Two coil springs stand end to end round the tube of a shock absorber, and something must join them and keep them in line. Both are 49 mm outside with a 37 mm bore, in 6 mm wire, with flat ground ends. The tube is chromed, 30 mm outside, and shares their axis.

Use the plane midway between the spring ends as zero. The ends may stand up to 5 mm from it on each side. The piece floats: it slides about 14.5 mm along the tube in each full stroke, so keep it light. The springs squeeze it with up to 1,410 N. It must not jam on the tube or let a spring wander against it. It is in plain view, splashed with mud and washed with a hose. Plan for 100,000 a year.

A light ring that slides on the tube and pilots both coils does the job. I turn it from 6061-T6 aluminium tube, so little metal is cut from the middle, and anodise it against water and wear. It weighs about 27 g; the same shape in steel would weigh nearly 80 g.

The flange is 48 mm across and 7 mm thick, so the spring ends stand 3.5 mm from the middle plane. At 1,410 N the pressure is only about 5 MPa, even if just half of the ground end turn bears.

A spigot 36 mm across and 4 mm high enters each spring with 0.5 mm a side. The spigots also make the bore 15 mm long, which limits tilting. The bore is 30.5 mm, giving 0.25 mm a side on the tube. Chamfers of 0.5 mm on the outer rims and the bore's ends remove the sharp edges that could scrape the chrome or catch a coil.

The model, in OpenSCAD:

```openscad
// Spacer.

$fn = 96;
eps = 0.01;

LEAD_IN = 0.5;
SPACER_D = 48;
SPACER_T = 7;
SPACER_BORE = 30.5;
SPACER_SPIGOT_D = 36;
SPACER_SPIGOT_H = 4;

spacer_h = SPACER_T + 2 * SPACER_SPIGOT_H;

// Centred cylinder with a lead-in chamfer at both ends
module chamfered_cylinder(h, d) {
    rotate_extrude()
        polygon([
            [0, -h / 2],
            [d / 2 - LEAD_IN, -h / 2],
            [d / 2, -h / 2 + LEAD_IN],
            [d / 2, h / 2 - LEAD_IN],
            [d / 2 - LEAD_IN, h / 2],
            [0, h / 2]
        ]);
}

// Through bore that widens to a lead-in at both ends
module bore() {
    r = SPACER_BORE / 2;
    z = spacer_h / 2;
    rotate_extrude()
        polygon([
            [0, -z - eps],
            [r + LEAD_IN + eps, -z - eps],
            [r, -z + LEAD_IN],
            [r, z - LEAD_IN],
            [r + LEAD_IN + eps, z + eps],
            [0, z + eps]
        ]);
}

module spigots() {
    chamfered_cylinder(spacer_h, SPACER_SPIGOT_D);
}

module spacer() {
    difference() {
        union() {
            chamfered_cylinder(SPACER_T, SPACER_D);
            spigots();
        }
        bore();
    }
}

spacer();
```
